A spring-thrown switch mechanism sits inside the right wall of a box made of 1.2 mm sheet. This part carries it. Positions are forward/up in mm from the shaft's axis; depth is inward from the wall.

- The shaft is 15.85 mm in diameter at the wall and 11.85 mm from depth 8.4 on. It needs a bearing on each side of the mechanism, which fills depths 2 to 25.
- 6 mm pins, held at both ends: latch −27/−169, its stop 30/−169, sensing lever −27/58, busway hook −29/−68, cam stop −35/−1.8, spring anchor 42.6/−131.2.
- Two leaf springs mount at −42, depth 9, from 26 to 47 mm below the latch and lever pins.
- The hook swings out rearward at depths 2 to 5, heights −87 to −60.
- A 14 mm square bar enters from inboard and swings at 33 mm radius, from 43° to 82° above forward.
- Loads: spring 516 N; cam's stopping blow on the shaft, estimated at 9.5 kN.
- Room: 44.7 behind, 66 forward, 222 below, 36 deep.
- 6,000 a year.

The spring and the cam's blow push shaft and pins hard apart, and 1.2 mm sheet should not carry that. A channel with two cheeks holds every pin at both ends and closes the forces within itself.

It is 2 mm S420MC, pierced, notched and bent in a progressive die, then zinc plated. The cheeks stand 23 mm apart and the channel is 288 mm long. Its open side faces forward, so the mechanism goes in from the front.

The cam works about 9 mm from the outer cheek's middle and 16 mm from the inner's. The outer cheek thus takes 9.5 x 16 / 25 = 6.1 kN, or 6,100 / (16 x 2) = 190 MPa on its 16 mm bore. The cam's stop pin takes about the same blow on a 6 mm bore: 6,100 / (6 x 2) = 510 MPa. A bore bears about 1.5 times its sheet's yield, and plain DC01 yields at 140 to 280 MPa. In DC01 the shaft's bore would bear 210 MPa or more and hold, but the stop pin's would bear 420 MPa at best: it would be overloaded by a fifth or more and stretch. The frame is therefore of S420MC, which bears 1.5 x 420 = 630 MPa and takes the same bends. The blow is an estimate, so this is to be tested.

Above 13 mm only a rear strip of the inner cheek remains, because the square bar comes in and swings there. A window through the rear bend lets the busway hook out. The web's rear face is 44 mm behind the axis, 0.7 mm inside the room given. Three rivets hold the outer cheek to the wall.

CAD program (FreeCAD, mm):

```python
"""Frame. A channel, open to the front, that carries the whole mechanism; z = 0 lies on the wall."""

import FreeCAD as App
import Part
from FreeCAD import Vector
from math import cos, radians, sin

T = 1.2
PLATE_T = 3
FRAME_T = 2  # S420MC; in DC01 the bore of the cam's stop pin would stretch
FRAME_R = 1
FRAME_GAP, FRAME_WEB, FRAME_V = 23, -42, (-218, 70)
FRAME_RIVETS = [(47, 60), (5, 60), (47, -186)]
CHEEK_LEVEL = FRAME_T + FRAME_GAP
SHAFT = 16
SHAFT_END = 12
PIN = 6
CRANK_A = -126
ANCHOR_R = 138
DEAD_CENTRE = 54  # degrees that the spring's crank turns from OFF until it points at the anchor
STOP_R = 35
STOP_A = 183
BUS_PIVOT = Vector(-29, -68, 0)
BUS_LEVEL = 2.1
BUS_WINDOW = (-26, 11)
LATCH_PIVOT = Vector(-27, -169, 0)
LATCH_STOP = 57
SENSOR_PIVOT = Vector(-27, 58, 0)
LEAF_LEVEL = 9
LEAF_RIVETS = (-42, -33)


def polar(r, angle):
    return Vector(r * cos(radians(angle)), r * sin(radians(angle)), 0)


ANCHOR = polar(ANCHOR_R, CRANK_A + DEAD_CENTRE)
STOP_PIN = polar(STOP_R, STOP_A)
FRAME_PINS = [LATCH_PIVOT, LATCH_PIVOT + Vector(LATCH_STOP, 0, 0), SENSOR_PIVOT, BUS_PIVOT, STOP_PIN, ANCHOR]


def rounded_block(x0, x1, z0, z1, r):
    """Block over the height of the frame, its two long edges at x0 rounded to r."""
    low, high = FRAME_V
    block = Part.makeBox(x1 - x0, high - low, z1 - z0, Vector(x0, low, z0))
    edges = [e for e in block.Edges if e.BoundBox.YLength > 1 and abs(e.CenterOfMass.x - x0) < 1e-3]
    return block.makeFillet(r, edges)


def bus_window():
    """Where the busway hook passes through the frame's rear bend."""
    v0, v1 = [BUS_PIVOT.y + v for v in BUS_WINDOW]
    web = FRAME_WEB - FRAME_T / 2
    return Part.makeBox(6, v1 - v0, BUS_LEVEL + PLATE_T + 1 + T, Vector(web - 3, v0, -T))


root, (low, high) = FRAME_WEB + FRAME_R, FRAME_V
outer = [(root, low), (0, low), (55, -196), (55, high), (root, high)]
inner = [(root, low), (0, low), (38, -180), (55, -127), (14, 13), (-11, 13), (-11, high), (root, high)]

channel = rounded_block(FRAME_WEB - FRAME_T, root + 1, 0, CHEEK_LEVEL + FRAME_T, FRAME_R + FRAME_T)
channel = channel.cut(rounded_block(FRAME_WEB, root + 10, FRAME_T, CHEEK_LEVEL, FRAME_R))

cheeks = []
for level, points, shaft, rivets in [(0, outer, SHAFT, FRAME_RIVETS), (CHEEK_LEVEL, inner, SHAFT_END, [])]:
    profile = Part.makePolygon([Vector(x, y, level) for x, y in points + points[:1]])
    cheek = Part.Face(profile).extrude(Vector(0, 0, FRAME_T))
    corners = [
        e for e in cheek.Edges
        if abs(e.CenterOfMass.z - level - FRAME_T / 2) < 1e-3 and e.CenterOfMass.x > root + 1
    ]
    cheek = cheek.makeFillet(4, corners)
    holes = [(0, 0, shaft), *[(p.x, p.y, PIN) for p in FRAME_PINS], *[(x, y, 4.1) for x, y in rivets]]
    cheeks.append(cheek.cut([Part.makeCylinder(d / 2, FRAME_T, Vector(x, y, level)) for x, y, d in holes]))

frame = channel.multiFuse(cheeks).removeSplitter()
leaf_holes = [
    Part.makeCylinder(3.1 / 2, -2 * FRAME_WEB, Vector(2 * FRAME_WEB, p.y + v, LEAF_LEVEL), Vector(1, 0, 0))
    for p in (LATCH_PIVOT, SENSOR_PIVOT)
    for v in LEAF_RIVETS
]
frame = frame.cut(leaf_holes + [bus_window()])

result = frame.removeSplitter()
Part.show(result)
```
